A NEMA 17 motor with its lead screw pointing down has to stand on top of a vertical plate, out in front of it. With the screw's axis and the plate's top edge as datum, the plate is 10 thick, its front face is 38 behind the axis, and its top edge has M4 threads at x ±16 in the middle of the thickness; the motor has a 22 mm pilot, 2 high, and M3 threads 4.5 deep on a 31 mm square. The screw can pull down with 140 N, and at the top of its travel a slide with its lifting block, up to 48 wide and reaching from 16 in front of the axis to 27 behind it, stops against the underside of this piece. Sixty a year, in a dry housing.

A flat plate does the job: 46 wide, 71 long and 8 thick, lying on the vertical plate's edge. At that plate's front face, 140 N at 38 mm make 5.3 N m. On 46 x 8 that is about 11 MPa, so the motor hardly tilts.

The two M4 screws sit only 5 mm behind the edge on which the bracket pivots. They share 5.3 N m / 5 mm, about 530 N each, which an M4 in aluminium holds easily.

A bore of 22.1 with a chamfered mouth centres the motor. Its M3 screws come from below, and they lie where the slide and its block strike. So all four heads are sunk 4 mm, and the slide meets the flat face. The 4 mm left under the heads let an 8 mm screw enter the motor by 4 of its 4.5.

It is milled from 6061 in two set-ups, because the bore must stand square to the seat.

The model, in FreeCAD:

```python
"""Z motor bracket."""

import FreeCAD as App
import Part
from FreeCAD import Vector

RAIL_SEAT = 1
MGN12 = dict(w=12, h=8, waist=10, pitch=25, top=13, gap=3, block_w=27, block_l=45.4, holes=(20, 20), deep=3.5)
NEMA17 = dict(side=42.3, length=40, pitch=31, pilot=22, boss=2)
Z_PILOT = NEMA17["pilot"] + 0.1
SLIDE_Y = 184
SLIDE_T = 10
Z_RAIL_Y = SLIDE_Y + SLIDE_T + MGN12["top"]
Z_PLATE_Y = Z_RAIL_Y - RAIL_SEAT
Z_PLATE_T = 10
Z_BRACKET_T = 8
Z_BRACKET_W = 46
Z_BRACKET_SCREW_XS = (-16, 16)
Z_SCREW_Y = 168
CLEAR = {3: 3.4, 4: 4.5, 5: 5.5}
LEAD_IN = 0.5
UP = Vector(0, 0, 1)
DOWN = Vector(0, 0, -1)


def square(a, b=None):
    """Four points about the origin, a apart in x and b in y."""
    return [(u * a / 2, v * (b or a) / 2) for u in (-1, 1) for v in (-1, 1)]


def level(points, z):
    return [Vector(x, y, z) for x, y in points]


def drill(shape, points, out, d, depth):
    for p in points:
        shape = shape.cut(Part.makeCylinder(d / 2, depth, p, -out))
    return shape


def counterbore(shape, points, out, d, through, depth):
    shape = drill(shape, points, out, CLEAR[d], through)
    return drill(shape, points, out, {3: 6, 4: 8}[d], depth)


def lead_in(shape, point, out, d):
    """Chamfers the mouth of a seat."""
    return shape.cut(Part.makeCone(d / 2 + LEAD_IN, d / 2, LEAD_IN, point, -out))


reach = Z_PLATE_Y + Z_PLATE_T - Z_SCREW_Y
bracket = Part.makeBox(Z_BRACKET_W, reach + Z_BRACKET_W / 2, Z_BRACKET_T,
                       Vector(-Z_BRACKET_W / 2, -Z_BRACKET_W / 2, 0))
bracket = bracket.makeFillet(3, [e for e in bracket.Edges if e.BoundBox.ZLength > Z_BRACKET_T / 2])
bracket = drill(bracket, [Vector(0, 0, Z_BRACKET_T)], UP, Z_PILOT, Z_BRACKET_T)  # NEMA 17
screws = level([(x, reach - Z_PLATE_T / 2) for x in Z_BRACKET_SCREW_XS], Z_BRACKET_T)
bracket = drill(bracket, screws, UP, CLEAR[4], Z_BRACKET_T)
bracket = lead_in(bracket, Vector(0, 0, Z_BRACKET_T), UP, Z_PILOT)
bracket = counterbore(bracket, level(square(NEMA17["pitch"]), 0), DOWN, 3, Z_BRACKET_T, 4)

result = bracket.removeSplitter()
Part.show(result)
```
